Job: prop a gantry's runway beam from its column, so that the beam stays level as a loaded bridge rolls over. Quantity: 240 a year.

- Datum: the point where the prop's centre line meets the column's bolting plate, a vertical steel face 136 mm wide.
- From there the line rises at 25° for 1,250 mm, to the underside of the runway's bolting plate. That plate is level, 155 mm wide and 250 mm long.
- Both plates are welded to the prop.
- The bridge puts 5 kN straight down at the upper end, which may sink no more than 0.2 mm through the prop's own shortening.
- An end-stop impact can raise the force along the prop to 25 kN.
- Between the two plates, a moving gripper passes 60 mm to one side of the centre line.
- Workshop air with coolant mist.

At 25° the prop is shallow, so 5 kN down becomes 5 / sin 25° = 11.8 kN along it. Stiffness then decides the section.

An 80 × 80 × 4 mm tube in S235 has about 1,175 mm². It shortens 0.06 mm, and the upper end sinks 0.06 / sin 25° = 0.14 mm. A 50 × 4 mm tube would sink about 0.24 mm and miss the limit. At 25 kN the stress is only 21 MPa.

The two end faces stand square to each other, one for the upright plate and one for the level plate. The lower end is an ordinary 25° mitre from the saw. The upper cut lies 65° off square, too steep for the saw, so it is milled. It gives a 189 mm long footing, which fits the 250 mm plate with room for the weld.

The tube reaches 40 mm to the side, 20 mm short of the gripper's path.

CAD program (CadQuery, mm):

```python
"""Knee brace, the prop of the brief, drawn upright: the datum is the origin, the centre line runs up z, and +x is the side that faces up once the prop lies at 25°."""

from math import radians, tan
import cadquery as cq

BAR, BAR_WALL = 80, 4  # square tube: width and wall
BRACE_L, BRACE_RISE = 1250, 25


def rounded_bar(w, h, r, length):
    return (
        cq.Workplane("XY", origin=(0, 0, -BAR))
        .rect(w, h)
        .extrude(length)
        .edges("|Z")
        .fillet(r)
    )


length = BRACE_L
angle = BRACE_RISE

a = radians(angle)
stock = length + 4 * BAR
bore = BAR - 2 * BAR_WALL
tube = rounded_bar(BAR, BAR, 2 * BAR_WALL, stock).cut(
    rounded_bar(bore, bore, BAR_WALL, stock)
)

# side view between the two mitred ends, wider than the tube
side = (
    cq.Workplane("XZ")
    .polyline(
        [
            (-BAR, -BAR * tan(a)),
            (BAR, BAR * tan(a)),
            (BAR, length - BAR / tan(a)),
            (-BAR, length + BAR / tan(a)),
        ]
    )
    .close()
    .extrude(BAR, both=True)
)

result = tube.intersect(side)
```
